- An air drive sits on a valve, and their shafts must line up. The four M6 bolts between them have 6.5 mm holes, so something else has to centre the two.
- Datum: the joint face.
- Valve side: round recess, 35 mm across and 3 mm deep.
- Drive side: 35 mm bore with a 0.5 mm chamfer at its mouth. The drive's turning shaft starts 3 mm above the datum and must not be touched.
- Within the recess turns a locking clip, 29.2 mm across its corners.
- The drive is lowered on from above and may be taken off for service. Damp surroundings.
- 5,000 a year.

Both sides offer a 35 mm round, so a loose ring can centre them, and either side can be exchanged. It is turned from 304, which stays removable after years in the damp.

The outside is 34.94 mm, a running fit in both rounds. That lets valve and drive shift by at most 0.06 mm, where the bolt holes alone would allow 0.25 mm.

The height is 5.5 mm in the 6 mm between the recess floor and the drive's shaft, so the shaft turns free by 0.5 mm. The ring stands 2.5 mm out of the valve, enough to engage the bore beyond its chamfer.

The bore is 31 mm, so the clip turns inside with 0.9 mm to spare all round. One outer edge has a 0.3 mm chamfer; that end faces up, to lead the drive on.

The part in FreeCAD (millimetres):

```python
"""Centring ring, drawn upside down: z = 0 is the end that faces up, 2.5 mm above the joint face."""

import FreeCAD as App
import Part
from FreeCAD import Vector

MOUTH = 0.3
F05_RECESS = 35
CENTRING_BORE, CENTRING_H = 31, 5.5  # ring in the valve's recess and the drive's bore
RUN = 0.06


def ring(bore, outside, height, z=0):
    base = Vector(0, 0, z)
    return Part.makeCylinder(outside / 2, height, base).cut(Part.makeCylinder(bore / 2, height, base))


def edges_at(shape, z):
    return [e for e in shape.Edges if all(abs(h - z) < 0.01 for h in (e.BoundBox.ZMin, e.BoundBox.ZMax))]


centring = ring(CENTRING_BORE, F05_RECESS - RUN, CENTRING_H)
centring = centring.makeChamfer(MOUTH, [max(edges_at(centring, 0), key=lambda e: e.Length)])

result = centring
Part.show(result)
```
